- Needed: the glossy upper cover of a small toy quadcopter, 200,000 a year. It closes the body, holds four motors down and shares crash loads.
- Datum in mm: floor z = 0, middle of the craft x = y = 0, nose +y.
- Lower body: seam at z = 9.8, waist 22 × 26.2, arm ends R3.2 and collars R4.4 about the motor axes; inner wall faces at x = ±10.2 and y = 12.3.
- Motors at (±18.5, ±18.5): 6.0 cans up to z = 13, up to 0.2 longer by tolerance; 2.0 bearing noses to z = 13.5; 0.8 shafts.
- Propeller hubs: 3.0 across, feet at z = 14.4. Blades pass above z = 16.
- Board top at z = 9.5; three notches in its edge, 5 long, back to x = ±9.3 and y = 11.4, let the cover's lips pass. Screws, 1.2 thread, come up through the board at (±12.5, ±13.3) to z = 11.9.
- Charging socket: 4.25 wide, 6.4 over its ears up to z = 11.4, z = 9.5 to 12.9, mouth at y = −12.45.
- A fall can drive a hub down with about 48 N.

The cover is a shallow dome with four arms, about 1 mm thick, moulded in ABS for the gloss. Each arm ends in a cap over its motor. The cap's roof is at z = 13.25, which leaves 0.25 mm over the can and so takes one that is 0.2 mm too long.

The roof is 0.75 mm thick, with a 2.2 mm hole for the bearing nose. Its upper face lies 0.4 mm under the propeller's hub. In a hard fall the hub lands on it, and this arm carries load together with the lower body.

A hood reaches z = 14.1 over the socket, since the dome is too low there. The 4.7 mm opening runs down to the seam, so core and cavity close on each other and the mould needs no slide.

Four 2.8 mm bosses press on the board. The screws enter their 0.95 mm pilots by 2.4 mm, two diameters, point included. Three lips, 0.1 mm off the lower walls, locate the cover.

The model, in build123d:

```python
"""Canopy."""

import functools
import math
from build123d import *

SHAFT_PITCH = 37
HALF = SHAFT_PITCH / 2
ARM = HALF * math.sqrt(2)  # from the middle to a shaft
ARM_ANGLES = (225, 315, 45, 135)  # rear left, rear right, front right, front left
SEAM = 9.8
WALL, CANOPY_WALL = 0.8, 0.9  # as thin as the moulds fill
WAIST_X, WAIST_Y, ARM_END_R = 11, 13.1, 3.2
CANOPY_ROWS = [
    (SEAM, WAIST_X, WAIST_Y, ARM, 0, ARM_END_R, 4.0),
    (10.6, 10.87, 12.93, 24.0, 0.15, 2.75, 5.0),
    (11.4, 10.5, 12.45, 21.0, 0.3, 2.5, 6.4),
    (12.2, 9.8, 11.65, 17.4, 0.45, 2.55, 7.3),
    (12.8, 9.05, 10.7, 14.3, 0.52, 2.7, 7.2),
    (13.3, 8.2, 9.6, 11.4, 0.54, 2.87, 6.3),
    (13.7, 7.15, 8.35, 8.6, 0.52, 2.97, 5.0),
    (14.0, 6.0, 7.0, 6.1, 0.48, 2.9, 3.7),
    (14.2, 4.8, 5.5, 4.0, 0.4, 2.6, 2.4),
    (14.33, 3.2, 3.7, 2.2, 0.3, 1.95, 1.3),
    (14.39, 1.5, 1.7, 0.9, 0.15, 0.95, 0.55),
]
CANOPY_ROOM_ROWS = [
    (SEAM, 10.05, 12.15, ARM, 0, 2.2, 2.7),
    (10.5, 9.86, 11.88, 23.2, 0.2, 1.7, 3.9),
    (11.1, 9.48, 11.4, 19.9, 0.36, 1.6, 4.7),
    (11.65, 8.92, 10.7, 16.5, 0.5, 1.83, 5.6),
    (12.15, 8.2, 9.75, 13.4, 0.54, 2.12, 5.4),
    (12.53, 7.42, 8.73, 10.6, 0.53, 2.4, 4.6),
    (12.85, 6.38, 7.5, 7.9, 0.48, 2.5, 3.6),
    (13.05, 5.4, 6.3, 5.7, 0.43, 2.42, 2.7),
    (13.2, 4.26, 4.9, 3.7, 0.37, 2.17, 1.9),
    (13.29, 2.97, 3.45, 2.2, 0.3, 1.73, 1.2),
    (13.34, 1.6, 1.85, 1.0, 0.15, 1.0, 0.6),
]
COLLAR_R = 4.4
COLLAR_TOP = 11.2
POD_BLEND = 0.5
CAP_R, CAP_TOP, CAP_EDGE, CAP_HOLE = 3.6, 15, 1.3, 3.6
CAP_ROOT_R = 3.9
HOOD_W, HOOD_TOP, HOOD_REAR, HOOD_FRONT = 5.9, 14.1, -13, -4.5
SHOULDER_W, SHOULDER_TOP = 8.4, 13
SOCKET_GAP_TOP = 13.05
SOCKET_GAP_W = 4.7
LIP_LENGTH, LIP_THICK, LIP_DEPTH, LIP_GAP = 4, 0.6, 0.7, 0.1
BOSS_D, PILOT_D, PILOT_TOP = 2.8, 0.95, 12.4  # the screw grips two diameters and stops 0.5 short
CAP_PLAY, CAP_END_PLAY = 0.12, 0.25  # round the motor's can, and over it, which takes a can 0.2 too long
CAP_FLOOR_T = 0.75
CAP_FLOOR_HOLE = 2.2
SCREW_X = 12.5
SCREW_Y = 13.3
MOTOR_D, MOTOR_L, MOTOR_Z = 6, 12, 1  # the can, without its bearing nose
CAN_EDGE = 0.4
CAP_ROOF = MOTOR_Z + MOTOR_L + CAP_END_PLAY
CAP_FLOOR = CAP_ROOF + CAP_FLOOR_T
BOARD_TOP = SEAM - 0.3
BOARD_GAP = 0.2
SOCKET_Y = -9.85
EAR_W = 6
EAR_L = 2.6
EAR_Y = -0.5
TAB_T = 0.2
BASE = (Align.CENTER, Align.CENTER, Align.MIN)


def on_arm(angle, reach, side=0, z=0):
    """A point so far out along an arm, and so far to its left."""
    return Vector(reach, side, z).rotate(Axis.Z, angle)


PODS = [Location(on_arm(a, ARM), (0, 0, a)) for a in ARM_ANGLES]  # x points away from the middle
SCREWS = [(sx * SCREW_X, sy * SCREW_Y) for sx, sy in ((-1, -1), (1, -1), (1, 1), (-1, 1))]
LIPS = [(0, WAIST_X - WALL), (90, WAIST_Y - WALL), (180, WAIST_X - WALL)]  # direction, and the wall that each lies against


def star(z, waist_x, waist_y, reach, shift, end_r, tip):
    """The outline of body and arms at one height: four hollow sides, tangent to the rounded ends of the arms."""
    centre = on_arm(45, reach, shift)

    def side(waist, out, along):
        turn = 2 * math.atan((out + end_r - waist) / along)
        end = Vector(out + end_r * math.cos(turn), along - end_r * math.sin(turn))
        pull = (end.X - waist) / (0.75 * math.sin(turn))
        inner = end - Vector(math.sin(turn), math.cos(turn)) * pull
        return [Vector(end.X, -end.Y, z), Vector(inner.X, -inner.Y, z), Vector(inner.X, inner.Y, z), Vector(end.X, end.Y, z)]

    pair = [side(waist_x, centre.X, centre.Y), side(waist_y, centre.Y, centre.X)]
    sides = [[p.rotate(Axis.Z, 90 * k) for p in points] for k, points in enumerate(pair * 2)]
    edges = []
    for this, following in zip(sides, sides[1:] + sides[:1]):
        a, b = this[3], following[0]
        edges.append(Edge.make_bezier(*this))
        edges.append(Edge.make_bezier(a, a + (a - this[2]).normalized() * tip, b + (b - following[1]).normalized() * tip, b))
    return Wire(edges)


def turned(points):
    """A solid of revolution about z from (r, z) corners; a third number rounds that corner."""
    with BuildPart() as part:
        with BuildSketch(Plane.XZ) as profile:
            Polygon(*[p[:2] for p in points], align=None)
            for r, z, radius in (p for p in points if len(p) == 3):
                fillet(profile.vertices().sort_by_distance((r, z, 0))[0], radius)
        revolve(axis=Axis.Z)
    return part.part


def drafted(width, length, z0, z1, draft, at=(0, 0)):
    """A block with that footprint at z0, which narrows toward z1."""
    less = 2 * abs(z1 - z0) * math.tan(math.radians(draft))
    return Solid.make_loft([Wire.make_rect(width - d, length - d, Plane((*at, z))) for d, z in ((0, z0), (less, z1))], ruled=True)


@functools.cache
def canopy_outside():
    with BuildPart() as hood:
        add(drafted(HOOD_W + 0.2, HOOD_FRONT - HOOD_REAR, SEAM, HOOD_TOP, 2, (0, (HOOD_FRONT + HOOD_REAR) / 2)))
        fillet([e for e in hood.edges() if e.center().Z > SEAM + 0.1], 0.4)
    with BuildPart() as shoulders:
        add(drafted(SHOULDER_W + 0.2, HOOD_FRONT - HOOD_REAR - 0.1, SEAM, SHOULDER_TOP, 2, (0, (HOOD_FRONT + HOOD_REAR) / 2)))
        fillet(shoulders.edges().group_by(Axis.Z)[-1].filter_by(Axis.Y), 1.2)
        fillet([e for e in shoulders.faces().sort_by(Axis.Y)[0].edges() if e.center().Z > SEAM + 0.1], 0.4)
    pod = turned([(0, SEAM), (COLLAR_R, SEAM), (COLLAR_R - 0.03, COLLAR_TOP - 0.4, 0.8), (CAP_ROOT_R, COLLAR_TOP + 0.3, 0.6),
                  (CAP_R, CAP_TOP, CAP_EDGE), (CAP_HOLE / 2 + 0.03, CAP_TOP), (CAP_HOLE / 2, CAP_FLOOR), (0, CAP_FLOOR)])
    with BuildPart() as outside:
        add(Solid.make_loft([star(*row) for row in CANOPY_ROWS]))
        with Locations(*PODS):
            add(pod)
        necks = [e for e in outside.edges(Select.NEW) if e.center().Z > SEAM + 0.05]
        fillet(necks, POD_BLEND)
        add(shoulders.part)
        add(hood.part)
    return outside.part


@functools.cache
def canopy_room():
    """What the core forms: the hollow, less its bosses and the roots of its lips."""
    bore, hole = (MOTOR_D + CAP_PLAY) / 2, CAP_FLOOR_HOLE / 2
    pod = turned([(0, SEAM), (bore + 0.4, SEAM), (bore + 0.03, SEAM + 0.7), (bore, CAP_ROOF, CAN_EDGE - 0.1), (hole + 0.15, CAP_ROOF),
                  (hole + 0.02, CAP_ROOF + 0.15), (hole, CAP_FLOOR), (0, CAP_FLOOR)])
    with BuildPart() as ears:
        add(drafted(EAR_W + 2 * (TAB_T + BOARD_GAP), EAR_L + 0.8, SEAM, SHOULDER_TOP - CANOPY_WALL, 1, (0, SOCKET_Y + EAR_Y)))
        fillet(ears.edges().group_by(Axis.Z)[-1].filter_by(Axis.Y), 0.5)
    with BuildPart() as room:
        add(Solid.make_loft([star(*row) for row in CANOPY_ROOM_ROWS]))
        with Locations(*PODS):
            add(pod)
        add(ears.part)
        add(drafted(SOCKET_GAP_W, 8, SEAM, SOCKET_GAP_TOP, 1, (0, SOCKET_Y)))
        with Locations(*[(x, y, SEAM) for x, y in SCREWS]):
            Cone(BOSS_D / 2, BOSS_D / 2 + 0.08, HOOD_TOP - SEAM, align=BASE, mode=Mode.SUBTRACT)
            Cylinder(PILOT_D / 2, PILOT_TOP - SEAM, align=BASE)
        for angle, wall in LIPS:
            add(drafted(3, LIP_LENGTH, SEAM, HOOD_TOP, -1, (wall - LIP_GAP - LIP_THICK + 1.5, 0)), rotation=(0, 0, angle), mode=Mode.SUBTRACT)
    return room.part


@functools.cache
def canopy_lips():
    """Below the seam: three lips that locate the canopy in the lower shell, and the bosses' ends, which press on the board."""
    with BuildPart() as lips:
        for angle, wall in LIPS:
            add(drafted(LIP_THICK, LIP_LENGTH, SEAM, SEAM - LIP_DEPTH, 5, (wall - LIP_GAP - LIP_THICK / 2, 0)), rotation=(0, 0, angle))
        with Locations(*SCREWS):
            add(turned([(PILOT_D / 2 + 0.1, BOARD_TOP), (BOSS_D / 2 - 0.02, BOARD_TOP), (BOSS_D / 2, SEAM), (PILOT_D / 2, SEAM), (PILOT_D / 2, BOARD_TOP + 0.1)]))
    return lips.part


with BuildPart() as canopy:
    add(canopy_outside())
    add(canopy_room(), mode=Mode.SUBTRACT)
    add(canopy_lips())

result = canopy.part
```
